- Last safety stop of a robot's elbow: a pin on the turning reducer flange hits a buffer if the controller fails.
- Datum: joint axis, and the flange face that looks toward the lower arm.
- Seat: a slot in that face, 56.2 mm long across the radius at 118 mm, 9 mm deep, open to the rim; its inner wall lies at radius 110.9, and its corners are rounded to 1.6 mm. Two M6 screws of class 12.9 come through the flange, 42 mm apart.
- The pin runs in a groove 10.5 mm wide at radius 118, whose floor is 19 mm from the face.
- Buffer faces: flat, 17 mm either side of the buffer's middle. Contact comes with the pin 14° from that middle, 10.5 mm from the flange face.
- Blow: up to 55 kN, from either side.
- 400 a year.

The blow bends the pin at its root with 55 kN x 10.5 mm = 578 N m. A blade 8 mm thick and about 24 mm long in the direction of the blow sees some 830 MPa at its longer edge. Turned flat to the blow, the same section would see over 2,200. So it stands edge on. Its slanted ends turn the blow outward as well, with 55 kN x sin 14° = 13 kN. Friction on the buffer face, at 0.1, takes 5 kN of that; the other 8 kN bend the blade across its 8 mm, with 8 kN x 10.5 mm = 84 N m. At the blade's outer corner the two add up to 780 + 310 = 1,090 MPa. So the pin is of 42CrMo4, hardened and tempered to 42 to 45 HRC, where it yields at some 1,200 MPa. As usually sold in the tempered state, this steel yields at about 750 MPa at such a thickness, and the pin would start to bend for good. A 1 mm fillet eases the root.

The 8 mm blade clears the groove's walls by at least 0.5 mm, and its 17.5 mm height clears the floor by 1.5 mm. Both ends are slanted by 14°, so that each meets its buffer face flat instead of on an edge.

The foot, 56 x 14 x 9 mm, fills the slot, whose end wall takes the blow. The two M6 threads, tapped through the foot, keep it from tipping: the blow acts 15 mm from the middle of that wall, and pulls the farther screw with 825 N m / 49 mm = 17 kN. A screw of class 12.9 bears 19.5 kN; one of class 8.8 would fail.

The slant also pushes the pin toward the slot's open side, with 55 kN x sin 14° = 13 kN. At a friction of 0.15 the end wall holds 8 kN of that and the clamped foot 4 kN; friction on the buffer face holds the rest. So the foot is fitted clean and dry.

Blade and foot are milled from one bar, so there is no joint at the most loaded place.

CAD program (CadQuery, mm):

```python
"""Elbow stop pin. The origin lies in the flange face, 118 mm from the joint axis; x runs along the blow, y outward, z into the flange, so the blade points to -z."""

import math
import cadquery as cq

flange_z = (23, 43)
recess = 4
stop_r = 118
stop_span = 30
blade = (8, 1.5)
stop_foot = (56, 14, 9)
foot_screw = (6, 12)
foot_screw_x = 21
buffer = (15, 1.8, 22)
buffer_cap = (18, 6)
OVERRUN = 1
STOP_PLAY = 1.5
BLADE_FILLET = 1

stop_height = flange_z[0] - recess - STOP_PLAY
buffer_end = buffer[2] / 2 + buffer_cap[1]


def blade_outline():
    """Its ends are slanted, so that each meets its buffer face flat."""
    wide, meets = blade[0], math.radians(stop_span / 2 - OVERRUN)
    ends = [(((stop_r + y) * math.sin(meets) - buffer_end) / math.cos(meets), y) for y in (-wide / 2, wide / 2)]
    return [*ends, *[(-x, y) for x, y in reversed(ends)]]


foot = (
    cq.Workplane("XY")
    .box(*stop_foot, centered=(True, True, False))
    .edges("|Z")
    .fillet(blade[1])
)

stop_blade = (
    cq.Workplane("XY")
    .polyline(blade_outline())
    .close()
    .extrude(-stop_height)
    .edges("|Z")
    .fillet(blade[1])
)

# the blade's root, inside the outline of the foot
root = cq.selectors.BoxSelector((-stop_foot[0] / 4, -5, -0.1), (stop_foot[0] / 4, 5, 0.1))

result = (
    foot.union(stop_blade)
    .edges(root)
    .fillet(BLADE_FILLET)
    .faces(">Z")
    .workplane(origin=(0, 0, stop_foot[2]))
    .pushPoints([(foot_screw_x, 0), (-foot_screw_x, 0)])
    .hole(foot_screw[0])
)
```
